One blade of a two-bladed folding propeller for a racing drone. It turns anticlockwise seen from above.

Datum: the hinge pin's axis, at the mid-height of a metal insert; sizes in mm.
- The hinge is 24.5 from the rotor's axis. Neighbouring rotors are 562 apart.
- Each blade lifts 42.5 N at 12,000 rpm.
- It may pull on its hinge with no more than 1,800 N, of which the insert makes 90 N.
- The insert is 3 thick and ends at 20.5. It has teeth 11.2 wide from 11.5 to 13.2 and 10.8 wide from 17 to 19, with narrower necks inboard of each.
- The hub's eyes have a radius of 6.25. The blade must fold at least 90 degrees each way.
- The motor's top, 62 across, lies 6.2 below the datum.
- It flies outdoors, in damp and dry air.
- 1,000 a year, in matched pairs.

A thousand identical twisted shapes a year, joined to metal, call for a mould. The blade is 30% glass-filled nylon, injected round the insert.

The tip is 169 mm from the hinge. The nylon weighs about 10.4 g, centred some 92 mm from the rotor's axis, and pulls with 0.0104 × 0.092 × 1,257² = 1,500 N. A tongue 13.5 mm wide and 6 mm thick surrounds the insert. At the outer teeth its nylon section is about 47 mm², so it sees 32 MPa. The tongue starts at 6.6 mm, just clear of the hub's eyes, and has 4 degrees of draft.

The chord narrows from 35 mm near the root to 11.5 mm at the tip, and the thickness from 3.6 to 1.5 mm. The section is thickest at a quarter of the chord, which brings its mass forward against flutter. The chord line rises to 4.3 mm above the hinge at the tip, so the outward pull offsets part of the lift's bending. Folded, the blade clears the motor by nearly 2 mm. Its lift and flutter speed are still to be tested.

The part in CadQuery (millimetres):

```python
"""Blade CCW."""

from math import radians, tan
import cadquery as cq

CORNER_R = 1.6  # for corners of the insert's outline that have no radius of their own
EYE_D = 12.5
ROOT_T = 3
TONGUE_W, TONGUE_FROM, TONGUE_L, TONGUE_T, TONGUE_R, TONGUE_DRAFT = 13.5, 6.6, 22.5, 6, 5, 4
ROOT_SIDE = [(0, 6), (5.5, 5.2, 4), (7.2, 3.6, 2), (11.5, 3.6, 1.05), (11.5, 5.6, 0.8), (13.2, 5.6, 0.8), (14.4, 2.8, 1.05), (17, 2.8, 1.05), (17, 5.4, 0.9),
             (19, 5.4, 0.9), (20.5, 2, 2)]  # neck and two pairs of teeth that the nylon closes round: along, half width, corner radius
BLADE = [  # from the pivot; leading edge, trailing edge, thickness, angle, height of the chord, which rises so that the blade's pull offsets its lift
    (8, 5, -5, 2, 0, 0),
    (16, 8, -13, 3.2, 7, -0.8),
    (25, 14, -21, 3.6, 8, -1),
    (55, 12.3, -17.8, 3.3, 14, 0.2),
    (169, 6, -5.5, 1.5, 7, 4.3),
]
AEROFOIL = [(0, 0), (0.1, 0.75), (0.25, 1), (0.65, 0.5), (1, 0)]  # share of the chord, share of the thickness; its mass lies forward, which helps against flutter
EDGE_LAND = 0.7


def rounded(points):
    """A polygon with round corners; a third number is that corner's own radius."""
    outline = cq.Sketch().polygon([point[:2] for point in points + points[:1]])
    for x, y, *radius in points:
        corner = cq.selectors.NearestToPointSelector((x, y, 0))
        outline = outline.vertices(corner).fillet(radius[0] if radius else CORNER_R).reset()
    return outline


def root_outline():
    root = rounded(ROOT_SIDE + [(x, -y, *radius) for x, y, *radius in reversed(ROOT_SIDE)])
    return root.circle(EYE_D / 2).clean()


def chord_z(row, y):
    return row[5] + y * tan(radians(row[4]))


def blade_form():
    """A flat tongue, and a twisted aerofoil with a flat underside."""
    sections = []
    for row in BLADE:
        x, lead, trail, thick = row[:4]
        ys = [lead + share * (trail - lead) for share, _ in AEROFOIL]
        back = [(y, chord_z(row, y) + EDGE_LAND / 2 + rise * (thick - EDGE_LAND)) for y, (_, rise) in zip(ys, AEROFOIL)]
        section = (
            cq.Workplane("YZ", origin=(x, 0, 0))
            .spline(back)
            .lineTo(trail, chord_z(row, trail) - EDGE_LAND / 2)
            .lineTo(lead, chord_z(row, lead) - EDGE_LAND / 2)
            .close()
        )
        sections.append(section.val())
    aerofoil = cq.Workplane(obj=cq.Solid.makeLoft(sections, True))

    tongue_outline = (
        cq.Sketch()
        .push([((TONGUE_FROM + TONGUE_L) / 2, 0)])
        .rect(TONGUE_L - TONGUE_FROM, TONGUE_W)
        .reset()
        .vertices(">X")
        .fillet(TONGUE_R)
        .reset()
    )
    tongue = (
        cq.Workplane("XY")
        .placeSketch(tongue_outline)
        .extrude(TONGUE_T / 2, taper=TONGUE_DRAFT)
        .mirror("XY", union=True)
    )
    return aerofoil.union(tongue)


root = cq.Workplane("XY", origin=(0, 0, -ROOT_T / 2)).placeSketch(root_outline()).extrude(ROOT_T)

result = blade_form().cut(root)
```
